This is the joint between a robot's water pipe and its removable water monitor. 200 a year.

Interfaces, about the vertical pipe axis:

- Above: a flat steel flange, 200 mm across and 15 mm thick, bore 88 mm, with eight 18 mm holes on a 160 mm circle, the first at 22.5°. Screws are M16 x 30.
- Below: a stainless pipe bend, 100 mm outside and 88 mm inside, and two upright supports 10 mm thick whose inner faces lie 83 mm from the axis.
- Covers close the space below, so the screws are worked from above only.

Loads: water at 12 bar, plus 3.7 kN of recoil that bends the joint with 780 N m when the jet is raised 20°; a lower jet is eased. The upper flange has no seal groove. Fresh water and foam.

Nuts underneath could not be held, so this flange is tapped and the screws come down from above. It is 304 plate, which welds to the stainless pipe and needs no paint in water.

The disc is 200 by 15 mm. An M16 x 30 screw passes the 15 mm upper flange and fills the 15 mm thread, ending flush below. The screw holes end 1 mm inside the supports.

Pressure out to the groove's rim gives 1.2 × π/4 × 120.8² = 13.8 kN, or 1.7 kN a screw; the bending adds 4 × 780 / (8 × 0.16) = 2.4 kN. That is light work for M16.

The seal is an O-ring 110 x 4 in a groove 5.4 mm wide and 3.1 mm deep, with 11 mm of flat face on each side. Disc and holes are laser cut; the groove is milled.

CAD program (build123d, mm):

```python
"""Feed flange."""

import math
from build123d import *

PIPE_D = 100
PIPE_WALL = 6
FLANGE_D, FLANGE_PCD, FLANGE_T = 200, 160, 15  # diameter and holes as DN80 PN16, EN 1092-1
X, Y, Z = Vector(1, 0, 0), Vector(0, 1, 0), Vector(0, 0, 1)
CUT = Mode.SUBTRACT


def polar(r, angle, about=(0, 0)):
    return about[0] + r * math.cos(math.radians(angle)), about[1] + r * math.sin(math.radians(angle))


def circle_of(pcd, count, start=0):
    return [polar(pcd / 2, start + 360 * k / count) for k in range(count)]


def facing(point, way, x_dir=None):
    """A place whose z points along way."""
    way = Vector(way)
    return Location(Plane(Vector(point), x_dir=x_dir or (Y if abs(way.X) > 0.9 else X - way * way.X), z_dir=way))


def on(z, points, way=1):
    """Places on a face at height z that looks up (1) or down (-1)."""
    return [facing((x, y, z), Z * way) for x, y in points]


def section(*corners):
    """Half section of a round piece, corners as (diameter, z) or (diameter, z, chamfer)."""
    flat, points = [Vector(c[0] / 2, 0, c[1]) for c in corners], []
    for k, corner in enumerate(corners):
        near = flat[k - 1], flat[(k + 1) % len(flat)]
        points += [flat[k] + (p - flat[k]).normalized() * corner[2] for p in near] if len(corner) > 2 else [flat[k]]
    return Face(Wire.make_polygon(points))


def post(d, z0, z1, *ats, mode=Mode.ADD):
    """Round bars from z0 to z1 along each place's z."""
    with Locations(*(ats or [Pos()])), Locations((0, 0, (z0 + z1) / 2)):
        Cylinder(d / 2, abs(z1 - z0), mode=mode)


def bore(d, depth, *ats):
    post(d, -depth, 0, *ats, mode=CUT)


def turned(*corners):
    with BuildPart() as piece:
        revolve(section(*corners), Axis.Z)
    return piece.part


def tube(outer, inner, length):
    return turned((inner, 0), (outer, 0), (outer, length), (inner, length))


def plate(face, thickness, *holes):
    """A flat piece on z = 0; holes as (diameter, points)."""
    with BuildPart() as piece:
        extrude(face, thickness)
        for d, points in holes:
            bore(d, thickness, *on(thickness, points))
    return piece.part


PIPE_BORE = PIPE_D - 2 * PIPE_WALL
FLANGE_HOLES, FLANGE_GROOVE = circle_of(FLANGE_PCD, 8, 22.5), (120.8, 110, 3.1)  # for an O-ring 110 x 4

with BuildPart() as flange:
    add(plate(Face(Wire.make_circle(FLANGE_D / 2)), FLANGE_T, (PIPE_BORE, [(0, 0)]), (16, FLANGE_HOLES)))
    add(Pos(0, 0, FLANGE_T - FLANGE_GROOVE[2]) * tube(*FLANGE_GROOVE), mode=CUT)

result = flange.part
```
